Thin spacer flags keep two wafers apart in a vacuum bonder. Three levers through the chamber's floor draw them out. Heights run from the lever's pivot.

- Pivot: a 3 mm pin across a housing slot 7.1 mm wide, which also holds a 0.5 mm washer on each side.
- Drive, 56 mm below: an air cylinder's 3 mm pin, in a clevis 3.2 mm wide, moves 4 mm in a straight line with up to 39 N.
- Flag, 68.5 mm above: its hook stands 3.4 mm outward of the upright lever's axis and must be pushed 4.5 mm outward. The flag's underside is at 71.9 mm.
- Seal: a 304L collar with a 6.05 mm bore, carrying a bellows, is slid on from above and joined vacuum-tight at 43.5 to 47.5 mm.
- Passage: a slot 9 mm wide at 62.5 to 65.5 mm.
- Above the collar it is in vacuum, below it in air.
- 75 a year.

The cylinder's 4 mm become 4 × 68.5 / 56 = 4.9 mm at the top. The upper end is a 6 mm ball, which starts 0.4 mm from the hook, so the flag moves the 4.5 mm asked. A ball meets the hook cleanly at every tilt.

Ball and rod are both 6 mm thick, because the collar has to slide over the ball to its weld. With two washers the rod fills 7.0 of the housing's 7.1 mm. Under the ball it is necked to 4 mm.

The lower end is flattened to 3 mm for the clevis, with a 3.05 mm slot open at the bottom. The pin moves straight while the lever swings, so it slides 0.14 mm along the slot.

The pivot hole is the weakest section. If a flag jams, 39 × 56 = 2,180 N mm acts on about 50 mm⁴, and 2,180 × 3 / 50 = 130 MPa, below the steel's yield of about 170 MPa.

I start from ground 304L rod, which welds tightly, turn the ball, then mill and drill the fork.

The model, in OpenSCAD:

```openscad
// Puller lever.

$fn = 96;

eps = 0.01;
sides = [-1, 1];
lever_d = 6;
lever_up = 68.5;
lever_down = 56;

// A section of [diameter, z] points, revolved about z.
module turned(points) {
    rotate_extrude()
        polygon([for (p = points) [p[0] / 2, p[1]]]);
}

module slot(width, start, end) {
    hull()
        for (p = [start, end])
            translate(p) circle(d = width);
}

// An outline in x and z, cut through the lever along y.
module across() {
    rotate([90, 0, 0])
        linear_extrude(2 * lever_d, center = true)
            children();
}

// Rocks about its origin; the ball moves the flag, the fork takes the cylinder's pin
difference() {
    union() {
        turned([
            [0, -lever_down - 4],
            [lever_d, -lever_down - 4],
            [lever_d, lever_up - 10],
            [4, lever_up - 7],
            [4, lever_up],
            [0, lever_up]
        ]);
        translate([0, 0, lever_up])
            sphere(d = lever_d);
    }

    across() circle(d = 3.05);

    for (side = sides)
        translate([-lever_d, side * 3 - 1.5, -lever_down - 4 - eps])
            cube([2 * lever_d, 3, 11 + eps]);

    across() slot(3.05, [0, -lever_down - 6], [0, -lever_down + 0.5]);
}
```
